- Keeps paint off the belt and guide of a linear rail, while a carriage passes round it on both sides.
- Datum: the rail's underside, at mid-width.
- End plates: inner faces 1,116 mm apart. At 22.5 mm each side and 51.7 high, one has 3 mm pins that stand out 8 mm, the other takes M3 screws. No support between them.
- Carriage: side walls 30 mm from the middle, a bridge at 61.5 high, a floor at 45.4, and clamps up to 48.4 that reach 16.5 mm each side.
- Belt: top at 45.7.
- In the sun it may be 30 K warmer than the rail.
- The robot is also serviced lying level.
- 40 a year; a simple die is acceptable.

Sag over the long free span decides the section. A flat strip, 57 x 2.5 mm, would hang 15 mm (5wL⁴/384EI, I = 74 mm⁴) and lie on the belt. So the section is 10.5 mm deep: a 2.5 mm crown between two solid edge bars. Such a shape at this length is an extrusion, in 6063-T6, sawn and drilled at the ends.

At 57 mm wide and 59 high it clears the carriage's walls by 1.5 mm and its bridge by 2.5. The hollow under the crown is 36 mm wide, so the 33 mm clamps pass with room above them.

The edge bars take the fastenings. One end has M3 threads. The other has 3.1 mm holes that slide on the pins, with 1 mm to the plate: 30 K lengthens the strip by 0.8 mm.

CAD program (CadQuery, mm):

```python
"""Rail cover strip."""

import math

import cadquery as cq

PITCH = {3: 0.5, 4: 0.7, 5: 0.8, 6: 1.0, 8: 1.25, 10: 1.5, 12: 1.75}
SIDES = (-1, 1)


def both_sides(*points):
    return [(side * x, y) for side in SIDES for x, y in points]


BASE_START = -560
BASE_END = 504
LID_STRIP_W, LID_STRIP_Z, LID_STRIP_SHOULDER, LID_STRIP_TOP, LID_STRIP_WALL, LID_STRIP_HOLLOW = 57, 48.5, 52.5, 59, 2.5, 36
LID_STRIP_PINS, STRIP_PIN = both_sides((22.5, 51.7)), (3, 16)
LID_STRIP_FLOAT = 1  # gap to the end plate with the pins, on which the strip slides; it is screwed to the other plate
IDLER_BLOCK_L = 52


def pointed_hole(d, depth):
    return (
        cq.Workplane("XZ")
        .polyline([(0, 0), (d / 2, 0), (d / 2, depth), (0, depth + 0.3 * d)])
        .close()
        .revolve(360, (0, 0), (0, 1))
        .val()
    )


def tap(body, points, m, depth):
    """A blind thread, drilled two pitches deeper."""
    return (
        body.pushPoints(points)
        .hole(m, depth)
        .pushPoints(points)
        .hole(m - PITCH[m], depth + 2 * PITCH[m])
    )


def strip_section(plane):
    edge, hollow = LID_STRIP_W / 2, LID_STRIP_HOLLOW / 2
    rise = LID_STRIP_TOP - LID_STRIP_SHOULDER
    crown = (edge**2 + rise**2) / (2 * rise)
    hollow_shoulder = LID_STRIP_TOP - crown + math.sqrt((crown - LID_STRIP_WALL) ** 2 - hollow**2)
    return (
        plane.moveTo(-edge, LID_STRIP_Z)
        .lineTo(-edge, LID_STRIP_SHOULDER)
        .threePointArc((0, LID_STRIP_TOP), (edge, LID_STRIP_SHOULDER))
        .lineTo(edge, LID_STRIP_Z)
        .lineTo(hollow, LID_STRIP_Z)
        .lineTo(hollow, hollow_shoulder)
        .threePointArc((0, LID_STRIP_TOP - LID_STRIP_WALL), (-hollow, hollow_shoulder))
        .lineTo(-hollow, LID_STRIP_Z)
        .close()
    )


start, end = BASE_START + LID_STRIP_FLOAT, BASE_END + IDLER_BLOCK_L
strip = (
    strip_section(cq.Workplane("YZ", origin=(start, 0, 0)))
    .extrude(end - start)
    .edges("|X")
    .fillet(1)
)

pin_hole = pointed_hole(STRIP_PIN[0] + 0.1, 9)
strip = strip.cut(
    cq.Workplane("YZ", origin=(start, 0, 0))
    .pushPoints(LID_STRIP_PINS)
    .eachpoint(lambda place: pin_hole.moved(place), useLocalCoordinates=True)
)

strip = tap(strip.faces(">X").workplane(origin=(end, 0, 0)), LID_STRIP_PINS, 3, 8)

result = strip
```
